Crews reach a drone's receivers through a hatch on top of its tapering rear fuselage. Datum: x from the centreline, y aft of the wing's leading edge, z up from the side seam.

- Opening in the deck: y 682 to 918, 148 mm wide in front and 116 mm behind, corners 26.
- The deck is 1.5 mm thick. Its height falls from z 73 at y 655 to 72.5 at 740, 71 at 840 and 69 at 945; the half width falls from 132 to 127, 115 and 100. It is flat over the middle 42% and elliptical beside that. The hatch must lie flush.
- A ledge 8 mm wide supports it in front and at the sides, 1.5 mm wide at the rear.
- In front an M3 screw at x 0, y 693 holds it down.
- At the rear it swings on a hinge laid on top, with two 2 x 8 mm wood screws at x ±15, y 911.
- Showers. 30 a year, each opened often.

This cover curves both ways and narrows, and it must match the deck round its whole edge. I print it in PA12 as a piece of the hull's own surface, 1.5 mm thick, so it lies flush on the ledge. A forming tool would give the curve too, but not the screw pads.

The outline is 0.6 mm smaller than the opening all round, enough for print and paint. Bare, that gap lets showers in on the receivers, for the rear edge laps its ledge by only 0.9 mm. I therefore seal it with tape, over the whole joint, before any flight that may meet rain: 15 mm waterproof tape in front and at the sides, 40 mm at the rear, where it crosses the 24 mm of the hinge and still grips about 6 mm of skin on either side. Each opening breaks the seal, so fresh tape is on the preflight list too. The slack of the parachute's bridle lies across the front and right edges: lift it, tape under it and lay it back loose, never taped down, or it may not pull free when the parachute opens.

A wood screw cannot hold in 1.5 mm. Under each hinge screw there is therefore a pad 6.5 mm across that reaches nearly 9 mm below the outside, with a blind 1.6 mm pilot hole. The pads end at y 914, about 2 mm ahead of the rear ledge, so the hatch drops in freely.

In front there is a plain 3.4 mm hole for the M3 screw. It is the only thing that holds the front edge down against the airstream, so it belongs on the preflight list.

The part in CadQuery (millimetres):

```python
"""Rear hatch."""

import math
import cadquery as cq

WALL = 1.5
HULL = [  # y, half width, top, bottom, widest line
    (-340, 132, 73, -76, 0), (655, 132, 73, -76, 0), (740, 127, 72.5, -74, 0), (840, 115, 71, -66, 0),
    (945, 100, 69, -50, 0), (1080, 79, 66.5, -26, 14), (1200, 56, 64, -6, 26), (1222, 50, 62, 0, 28),
    (1234, 42, 56, 5, 29), (1240, 28, 46, 13, 29)]
FLAT = 55 / 132  # share of the width that is flat on top
FRONT, REAR, HALF_FRONT, HALF_REAR, CORNER = 682, 918, 74, 58, 26  # the hatch's opening
HATCH_GAP, HATCH_SCREW_IN = 0.6, 11  # the rear hatch's gap is taped over against rain
HINGE_SCREWS = ((-15, -7), (15, -7))  # in the hinge's moving leaf, from the hatch's rear edge
HINGE_PILOT = 1.4
PILOT_DEPTH = 7.5
HINGE_BED = 0.2  # of adhesive under the rear hatch's hinge, which takes up the formed deck's spread in thickness


def hull_row(y):
    """Half width, top, bottom and widest line at y, on curves that never overshoot the rows."""
    k = max(i for i in range(len(HULL) - 1) if HULL[i][0] <= y)
    step = HULL[k + 1][0] - HULL[k][0]
    t, row = (y - HULL[k][0]) / step, []
    for c in range(1, 5):
        rates = [(b[c] - a[c]) / (b[0] - a[0]) for a, b in zip(HULL, HULL[1:])]
        slopes = [rates[0], *(2 * p * q / (p + q) if p * q > 0 else 0 for p, q in zip(rates, rates[1:])), rates[-1]]
        row.append((1 + 2 * t) * (1 - t) ** 2 * HULL[k][c] + t * t * (3 - 2 * t) * HULL[k + 1][c]
                   + step * t * (1 - t) * ((1 - t) * slopes[k] - t * slopes[k + 1]))
    return row


def arch(y, inset=0.0):
    """The upper half of the section at y: a flat between two quarter ellipses."""
    row, ahead = hull_row(y), hull_row(y - 0.1)
    half, top, _, mid = row
    lean = [inset * math.hypot(1, (a - b) / 0.1) for a, b in zip(row, ahead)]
    flat, wide, high = FLAT * half, half - lean[0], top - lean[1]

    def quarter(x, start):
        return cq.Edge.makeEllipse(wide - flat, high - mid, cq.Vector(x, y, mid), cq.Vector(0, -1, 0),
                                   cq.Vector(1, 0, 0), start, start + 90)
    return [quarter(flat, 0),
            cq.Edge.makeLine(cq.Vector(flat, y, high), cq.Vector(-flat, y, high)),
            quarter(-flat, 90)]


def half_shell(front, rear, outer=0.0, inner=WALL):
    """The skin above the seam, lofted along the taper."""
    def outline(y):
        a, b = arch(y, outer), arch(y, inner)
        return cq.Wire.assembleEdges([
            *a, cq.Edge.makeLine(a[-1].endPoint(), b[-1].endPoint()),
            *reversed(b), cq.Edge.makeLine(b[0].startPoint(), a[0].startPoint())])
    count = max(round((rear - front) / 22), 3)
    places = [front + (rear - front) * k / count for k in range(count + 1)]
    return cq.Workplane(obj=cq.Solid.makeLoft([outline(y) for y in places]))


def opening(grow=0.0):
    """A column with the hatch's outline from above, grown all round."""
    front, rear = (HALF_FRONT + grow, FRONT - grow), (HALF_REAR + grow, REAR + grow)
    return (
        cq.Workplane("XY", origin=(0, 0, 5))
        .polyline([front, rear, (-rear[0], rear[1]), (-front[0], front[1])])
        .close()
        .extrude(100)
        .edges("|Z")
        .fillet(max(CORNER + grow, 2))
    )


def back_height(y):
    """Height of the fuselage's back"""
    return hull_row(y)[1]


def back_seat(x, y):
    """The place on the fuselage's back at x, y, square to the skin."""
    return cq.Workplane(cq.Plane(
        origin=(x, y, back_height(y)), xDir=(1, 0, 0),
        normal=(0, back_height(y - 0.5) - back_height(y + 0.5), 1)))


def screw_pads(width, depth):
    """Pads that hinge screws bite into, depth below the skin's outside"""
    return (
        back_seat(0, REAR)
        .workplane(offset=HINGE_BED - depth)
        .pushPoints(HINGE_SCREWS)
        .circle(width / 2)
        .extrude(depth - PILOT_DEPTH - 1.5)
    )


# A hatch's own share of the skin.
cover = half_shell(FRONT - 5, REAR + 5).intersect(opening(-HATCH_GAP))

hatch_screw = back_seat(0, FRONT + HATCH_SCREW_IN).circle(1.7).extrude(4, both=True)
pilots = (
    back_seat(0, REAR)
    .workplane(offset=HINGE_BED - PILOT_DEPTH)
    .pushPoints(HINGE_SCREWS)
    .circle(HINGE_PILOT / 2 + 0.1)
    .extrude(2 * PILOT_DEPTH)
)

result = cover.cut(hatch_screw).union(screw_pads(6.5, 1)).cut(pilots)
```
